We need a holder for the wiping cloth that owners can hang under our robot vacuum cleaner. The cloth has a loop backing and must come off by hand for washing, again and again.

Two holders go on the flat ABS underside, which is 8 mm above the floor. Taking the robot's centre as datum, with y forward, they sit at x = ±62, y = −4. Round each point a field of 40 x 40 mm is free of openings. Keep at least 5 mm above the floor, so that the cloth has room.

The robot can push with no more than about 0.75 N, so each holder sees at most 0.4 N sideways from the dragging cloth. The floor may be damp. Quantity: 400,000 a year.

A loop backing asks for hooks, so this is a piece of self-adhesive hook tape. It is cut on a steel-rule die, which suits a flat blank and needs no mould.

The patch is 26 mm square, well inside the free field of 40. That gives about 675 mm² of hooks. The cloth's 0.4 N spread over them is only 0.6 kPa, so dragging doesn't decide the size. The area is there for the rougher handling when a hand presses the cloth on and peels it off.

At 1.5 mm thick it ends 6.5 mm above the floor, over the 5 mm asked. The corners are rounded to 1 mm, because a sharp tip is where the adhesive would start to lift each time the cloth is pulled away. The square has no right way round, so it can't be stuck on wrongly turned.

The model, in build123d:

```python
"""Mop patch, drawn about its own centre. The hooks face the floor at z = 0, and the adhesive side lies at z = PATCH_T, against the robot's underside."""

from build123d import *

DRAFT = 1.0
PATCH_W = 26
PATCH_T = 1.5


def drafted(outline, root, tip, mode=Mode.ADD, draft=DRAFT):
    """A wall or pocket with this outline at height root, leaning in toward height tip."""
    solids = []
    for face in outline.faces():
        solid = Solid.extrude(face, (0, 0, abs(tip - root)))
        if draft:
            solid = solid.draft([side for side in solid.faces() if abs(side.normal_at().Z) < 0.5], Plane.XY, draft)
        solids.append(Pos(0, 0, root) * (solid if tip > root else solid.mirror(Plane.XY)))
    add(solids, mode=mode)


def plan(*boxes, corner=0):
    """Rectangles (x0, x1, y0, y1) in plan."""
    with BuildSketch() as outline:
        for x0, x1, y0, y1 in boxes:
            with Locations(((x0 + x1) / 2, (y0 + y1) / 2)):
                RectangleRounded(abs(x1 - x0), abs(y1 - y0), corner) if corner else Rectangle(abs(x1 - x0), abs(y1 - y0))
    return outline.sketch


with BuildPart() as patch:
    drafted(plan((-PATCH_W / 2, PATCH_W / 2, -PATCH_W / 2, PATCH_W / 2), corner=1), 0, PATCH_T, draft=0)

result = patch.part
```
